- Lifts the clamp of a mast post 13 mm above a robot's steel deck.
- Datum: the post's axis on the deck's top face.
- Above: the clamp's square foot, 58 mm with 4 mm corners. Four M5 screws at ±21 mm both ways run through foot, this part and deck.
- Below: a 20 mm cable bush stands 1.7 mm out of the deck on the axis. The mast's leads pass through it.
- Room: 33 mm to the front, 52 mm inboard, 55 mm to the rear.
- Load: 10 N m in any direction, when the 7 kg mast top is jolted sideways.
- Both joints are bedded in sealant against rain.
- 120 a year.

Since 10 N m over a 58 mm square foot presses with only 10,000 / (58³ / 6) = 0.3 MPa, plastic is strong enough. The four screws, 42 mm apart, see about 120 N each from it.

The part is a solid block, 58 x 58 x 13 mm with 4 mm corners. It follows the clamp's foot, so the foot is backed everywhere and no ledge holds water. Solid nylon under the screws also keeps them from crushing a hollow section. Broad flat faces give the sealant an unbroken ring round the opening.

A 21 mm hole clears the bush and its leads, and four 5.5 mm holes pass the screws.

PA12 powder printing makes it to shape in one step, with no clamping or drilling. It doesn't rust between the damp faces.

CAD program (build123d, mm):

```python
"""Post riser."""

from build123d import *

CLEAR = {2.5: 2.9, 3: 3.4, 4: 4.5, 5: 5.5, 6: 6.6, 8: 9}
BUSH_HOLE = 20  # for a push-in cable bush
CENTRE = [(0, 0)]


def pair(*points):
    """The points and their mirror images across x = 0."""
    return [(side * x, y) for x, y in points for side in ((-1, 1) if x else (1,))]


def four(x, y):
    return pair((x, -y), (x, y))


RISER_H = 13
CLAMP_FOOT = 58
CLAMP_SCREWS = four(21, 21)


def boss(d, low, high, at=CENTRE, plane=Plane.XY, mode=Mode.ADD):
    with Locations(*[Location(plane) * Pos(x, y, (low + high) / 2) for x, y in at]):
        Cylinder(d / 2, abs(high - low), mode=mode)


def bore(d, low, high, at=CENTRE, plane=Plane.XY):
    boss(d, low, high, at, plane, Mode.SUBTRACT)


def pad(wide, long, low, high, at=CENTRE, plane=Plane.XY, mode=Mode.ADD, r=0):
    with BuildSketch(plane.offset(low)) as outline:
        with Locations(*at):
            RectangleRounded(wide, long, r) if r else Rectangle(wide, long)
    extrude(outline.sketch, amount=high - low, dir=plane.z_dir, mode=mode)


with BuildPart() as riser:
    pad(CLAMP_FOOT, CLAMP_FOOT, 0, RISER_H, r=4)
    bore(BUSH_HOLE + 1, 0, RISER_H)
    bore(CLEAR[5], 0, RISER_H, CLAMP_SCREWS)

result = riser.part
```
